- Upper member of a welded girder that carries a field robot between its axles. Two girders a robot, 40 chords a year.
- It lies between two upright 6 mm steel plates, 80 mm clear apart. Their top edges rise 6° toward the rear.
- Datum: the vertical plate that closes the girder's rear end. There the side plates' top edges stand 275 mm above the lower chord's top face; 2,469 mm further forward, 16 mm.
- Windows in the side plates begin 37 mm below their top edges.
- A 6 mm rib stands on the chord from 54 to 294 mm ahead of the rear plate.
- Load: 55 kN of compression at mid-length, bumps included.
- Outdoors, in mud and rain.

The member has to fill an 80 mm gap and take 55 kN. An 80 × 40 × 3 hollow section in S355, laid flat, does both: it closes the two plates to a box, and they keep it from buckling. Its 669 mm² see 82 MPa.

It stands about 10 mm above the plates' edges, which leaves a corner for a fillet weld along each side. The plates' 37 mm strip above the windows covers the rest of its height.

The chord is about 2,080 mm long. At its front end only 28 mm remain above the lower chord, and further forward the two would soon meet. The rear end is sawn at 6°, so that it sits flat on the vertical plate although the chord slopes. Two saw cuts finish it, with no holes.

CAD program (build123d, mm):

```python
"""Top chord. x runs rearward along its sloping middle line, z up and square to it; the rear plate's face crosses that line at x = 2500."""

import math
from build123d import *

def corners(u0, u1, v0, v1):
    return [(u0, v0), (u1, v0), (u1, v1), (u0, v1)]


def tan(degrees):
    return math.tan(math.radians(degrees))


TOP_CHORD = (80, 40, 3)
GIRDER_END = 2407
TOP_CHORD_START, TOP_CHORD_DROP = 420, 55  # from the front end of the robot's roof, which runs parallel to the chord: back to the chord's start, and down to its middle line
ROOF_SLOPE = 6
ROOF_Y = -85


def outline(points, radius=0, plane=Plane.XY):
    """The sketch of a polygon; a corner's third number is a radius of its own."""
    if sum(p[0] * q[1] - q[0] * p[1] for p, q in zip(points, [*points[1:], points[0]])) < 0:
        points = points[::-1]
    radii = [p[2] if len(p) > 2 else radius for p in points]
    with BuildSketch(plane) as sketch:
        Polygon(*[p[:2] for p in points], align=None)
        for r in sorted(set(radii) - {0}):
            fillet([v for v in sketch.vertices() if any(q == r and math.dist(p[:2], (v.X, v.Y)) < 1e-5 for p, q in zip(points, radii))], r)
    return sketch.sketch


def slab(points, thick, radius=0, plane=Plane.XY, mode=Mode.ADD):
    extrude(outline(points, radius, plane), amount=thick, dir=plane.z_dir, mode=mode)


def box_tube(section, start, end):
    """Hollow section along x: wide in y, high in z."""
    wide, high, wall = section
    for inset, mode in ((0, Mode.ADD), (wall, Mode.SUBTRACT)):
        slab(corners(inset - wide / 2, wide / 2 - inset, inset - high / 2, high / 2 - inset), end - start, 1.5 * wall - inset, Plane.YZ.offset(start), mode)


def top_chord_end():
    return (GIRDER_END - ROOF_Y) / math.cos(math.radians(ROOF_SLOPE)) - TOP_CHORD_DROP * tan(ROOF_SLOPE)


with BuildPart() as chord:
    box_tube(TOP_CHORD, TOP_CHORD_START, top_chord_end() + 10)
    split(bisect_by=Plane((top_chord_end(), 0, 0), z_dir=(1, 0, -tan(ROOF_SLOPE))), keep=Keep.BOTTOM)

result = chord.part
```
